Four swinging cranks lift a mower's deck. This link hangs one corner of the deck from one crank. The datum is the crank's pivot.

- Upper joint: an 8 mm pin on the crank, 115 mm from the pivot. The crank can turn 53° at most.
- Lower joint: an 8 mm pin on the deck, 2 mm behind the pivot. It must travel straight from 96 mm to 226 mm below the pivot.
- The upper pin stays behind the pivot.
- A frame tube runs above the link. Its underside is 15 mm below the pivot's level and must not be touched.
- Worst pull: 1,500 N, when the deck jams and one link takes an actuator's full force.
- It moves a few times an hour, in wet grass.
- Quantity: 1,600 a year.

Length is the real choice here. With 115 mm between pins the crank would have to turn 56° for the full travel, more than it can. With 135 mm the upper pin would rise to 20 mm below the pivot, and the link's end would hit the tube. At 125 mm the crank turns 52°, and the end passes 8 mm under the tube.

The rest is a flat link of S235, laser-cut and painted. It is 20 mm wide with round ends. Beside an 8.25 mm hole, 11.75 × 6 = 70 mm² remains, so the worst pull gives 21 MPa.

Strength alone would allow thinner plate. I keep 6 mm because the pins turn in plain holes: the pressure is then 1,500 / (8 × 6) = 31 MPa, low enough for slow, rare movement without bushes. The 0.25 mm of play lets four links share one deck without binding.

The model, in FreeCAD:

```python
"""Hanger. Origin: the middle of the lower pin's hole, halfway through the plate, not the crank's pivot; x runs to the upper pin."""

import FreeCAD as App
import Part
from FreeCAD import Vector

PLATE = 6
PIN_PLAY = 0.25  # of a pin in a laser-cut hole
PIN_D = 8
HANGER_L = 125
HANGER_W = 20

t = PLATE
r = HANGER_W / 2
holes = [(x, 0, PIN_D + PIN_PLAY) for x in (0, HANGER_L)]

outline = Part.Wire([
    Part.Arc(Vector(0, r, -t / 2), Vector(-r, 0, -t / 2), Vector(0, -r, -t / 2)).toShape(),
    Part.LineSegment(Vector(0, -r, -t / 2), Vector(HANGER_L, -r, -t / 2)).toShape(),
    Part.Arc(Vector(HANGER_L, -r, -t / 2), Vector(HANGER_L + r, 0, -t / 2), Vector(HANGER_L, r, -t / 2)).toShape(),
    Part.LineSegment(Vector(HANGER_L, r, -t / 2), Vector(0, r, -t / 2)).toShape(),
])

plate = Part.Face(outline).extrude(Vector(0, 0, t))
for x, y, d in holes:
    plate = plate.cut(Part.makeCylinder(d / 2, t + 2, Vector(x, y, -t / 2 - 1)))

result = plate
Part.show(result)
```
